- Housing for the sprung bolt that locks a robot's lid. It stands on the roof just ahead of the lid.
- Datum: the roof's outer face; x = 0 at the edge of the lid's opening, forward positive.
- The lid's striker reaches x 4.
- Bolt: 7 mm wide and 9.5 mm high, from 0.5 to 10 mm above the roof, and from x 1 to 17 at rest. Up to x 6 its nose is cut away below, to 3.05 mm above the roof, and lies over the striker's lip. A tail, from 0.5 to 4 mm above the roof, runs on to a pull cap, whose rear face is at x 34 at rest.
- The bolt must stop at rest and after 4.5 mm of forward travel.
- Spring: 4 mm across, axis 6.3 mm above the roof, front end at x 30. It pushes with 2.4 to 4.2 N.
- Two M3 cap screws from above, at x 25, y ±8.5.
- The lid lifts the bolt with 5.5 N.
- Rain and grit; 20 a year.

What matters here is the inside: three stepped ways for bolt, tail and spring. I leave them open at the bottom, so the roof closes them. Bolt and spring drop in before the housing is screwed down, and the loose powder falls out after sintering in PA12.

The block runs from x 6 to 34 and gives the bolt both its stops. The cap rests on the front face, and the bolt's shoulder meets the end of its way at x 21.5, which is 17 + 4.5. The spring bears on a 4 mm wall above the tail.

The bolt has 0.5 mm of play each side, so grit does not jam it. Above, the way is only 0.05 mm higher than the bolt's top, so the bolt hardly rises while the lid pushes up. With the 0.5 mm under it, it has 0.55 mm in all: enough to slide freely in sintered nylon, and it tips by no more than about 1° while the lid lifts its nose. If a finger lifts the cap, it tips the other way by up to 2.4°, since the tail has 0.5 mm above it.

At 13 mm high, the arched top leaves at least 2.4 mm of nylon over the bolt and hides the screw heads.

The part in CadQuery (millimetres):

```python
"""Keeper. z = 0 is the roof's outer face; x runs forward from the roof's rear edge, so the edge of the lid's opening lies at x = 392."""

import cadquery as cq

CLEAR = {2.5: 2.9, 3: 3.4, 4: 4.5, 5: 5.5, 6: 6.6, 8: 9}  # screw: clearance hole
CATCH_W, CATCH_H, CATCH_SCREW_Y, CATCH_SEAT = 30, 13, 8.5, 4.5
KEEPER = (398, 426)
KEEPER_SCREW_X = 417
BOLT, BOLT_W, BOLT_H, BOLT_TAIL, BOLT_PLAY, BOLT_TRAVEL = (393, 409), 7, 10, 4, 0.5, 4.5  # its nose lies 3 over the striker's lip
CATCH_SPRING = (406, 422)
CATCH_SPRING_Z = 6.3
CATCH_SPRING_D = 4


def catch_screws(x):
    return [(x, CATCH_SCREW_Y), (x, -CATCH_SCREW_Y)]


def catch_block(start, end, screws):
    return (
        cq.Workplane("YZ", origin=(start, 0, 0))
        .moveTo(CATCH_W / 2, 3)
        .lineTo(CATCH_W / 2, 0)
        .lineTo(-CATCH_W / 2, 0)
        .lineTo(-CATCH_W / 2, 3)
        .threePointArc((0, CATCH_H), (CATCH_W / 2, 3))
        .close()
        .extrude(end - start)
        .copyWorkplane(cq.Workplane("XY", origin=(0, 0, CATCH_H)))
        .pushPoints(screws)
        .cboreHole(CLEAR[3], 6.4, CATCH_H - CATCH_SEAT)
    )


def way(start, end, height, wide):
    return cq.Workplane("XY", origin=(start, 0, 0)).box(end - start, wide, height, centered=(False, True, False))


(start, end), wide = KEEPER, BOLT_W + 2 * BOLT_PLAY
keeper = (
    catch_block(start, end, catch_screws(KEEPER_SCREW_X))
    # ways for bolt, tail and spring, which the roof closes
    .cut(way(start, BOLT[1] + BOLT_TRAVEL, BOLT_H + 0.05, wide))
    .cut(way(start, end, BOLT_TAIL + BOLT_PLAY, wide))
    .cut(way(start, CATCH_SPRING[1], CATCH_SPRING_Z + CATCH_SPRING_D / 2 + BOLT_PLAY, CATCH_SPRING_D + 2 * BOLT_PLAY))
)

result = keeper
```
